The side members of a beam support rack are square steel tubes, 100 mm across with 12.5 mm walls and 19 mm outer corner radii, and this part closes their open ends against dust, damp and slag. It sits centred on the sawn end face, carries no load beyond a chance knock from a beam in the crane's slings, and has free space beyond it; the tube is vented elsewhere and is painted after the part is on. The racks need 240 of these a year.

With no working load, the joint decides the shape. The cap is laser cut from 5 mm S235, which welds readily to the tube and takes a knock without denting into the opening.

It is 92 square, so it stands 4 inside the tube's outline all round. That leaves a ledge on the end face for a fillet weld that stays within the tube's sides, and nothing has to be ground flush. The corner radius is 15, the tube's 19 less the same 4, so the ledge keeps its width round the corners.

The opening is 75 across, so the cap still overlaps the wall by 8.5 on each side and needs no exact placing. It has no holes, since the tube has its own vent for the welding heat. Both faces are alike, so it cannot be fitted the wrong way round.

The model, in CadQuery:

```python
"""Rack tube cap."""

import cadquery as cq

RACK_TUBE = 100
RACK_R = 19
RACK_CAP_T = 5

result = (
    cq.Workplane("YZ")
    .rect(RACK_TUBE - 8, RACK_TUBE - 8)
    .extrude(RACK_CAP_T)
    .edges("|X")
    .fillet(RACK_R - 4)
)
```
